Design the closed end of a grapple's hydraulic cylinder, which works at 200 bar; 200 are needed a year. The S355 barrel has a 100 mm bore and a 115 mm outside diameter. Taking its end face as datum, the piston must come to rest 17 mm inside, and a 9 mm oil port enters the barrel's wall with its centre at 14 mm. Outside, a bearing eye with a flat 59 mm wide and 118 mm long is welded across the middle. At the end of the stroke the full 157 kN pulls on the joint between base and barrel, which must be tight for life.

The joint decides the shape. A 6.5 mm bevel on the rim makes a groove for a weld through the barrel's wall, and a 99.7 mm spigot centres the barrel and backs the root of the seam. With the full 7.5 mm wall welded, 157 kN gives about 62 MPa.

In the middle, a 70 mm boss stands 17 mm into the barrel and stops the piston. Round it stays a ring-shaped room, 12 mm long, into which the port opens, so oil reaches the piston's face even when it rests on the stop.

The plate is 18 mm thick at the barrel's end and 23 mm inside the spigot. At the end of the stroke only the rim holds it, and the oil bends it beside the boss with about 3.3 / 16 × 20 × (50² - 35²) × 6 / 23² = 60 MPa. All features are round, so the base is turned from a sawn slug of S355 in two chuckings, and it welds readily to barrel and eye.

The part in OpenSCAD (millimetres):

```openscad
// Cylinder base. Z = 0 is the outer face, which carries the eye; Z runs into the barrel, whose end face lies at Z = 18.

$fn = 180;

BORE = 100;
BARREL_D = 115;
BASE_T = 18;
BASE_STOP = 35;
BASE_BEVEL = 6.5;                     // the ring seam goes through the barrel's whole wall, and the base's spigot backs it

// Profile (radius, height), revolved about Z
BASE_PROFILE = [
    [0, 0],
    [BARREL_D / 2 - 3, 0],
    [BARREL_D / 2, 3],
    [BARREL_D / 2, BASE_T - BASE_BEVEL],
    [BARREL_D / 2 - BASE_BEVEL, BASE_T],
    [BORE / 2 - 0.15, BASE_T],
    [BORE / 2 - 0.15, BASE_T + 4],
    [BORE / 2 - 1.15, BASE_T + 5],
    [35, BASE_T + 5],
    [35, BASE_STOP - 1],
    [34, BASE_STOP],
    [0, BASE_STOP]
];

module base() {
    rotate_extrude()
        polygon(BASE_PROFILE);
}

base();
```
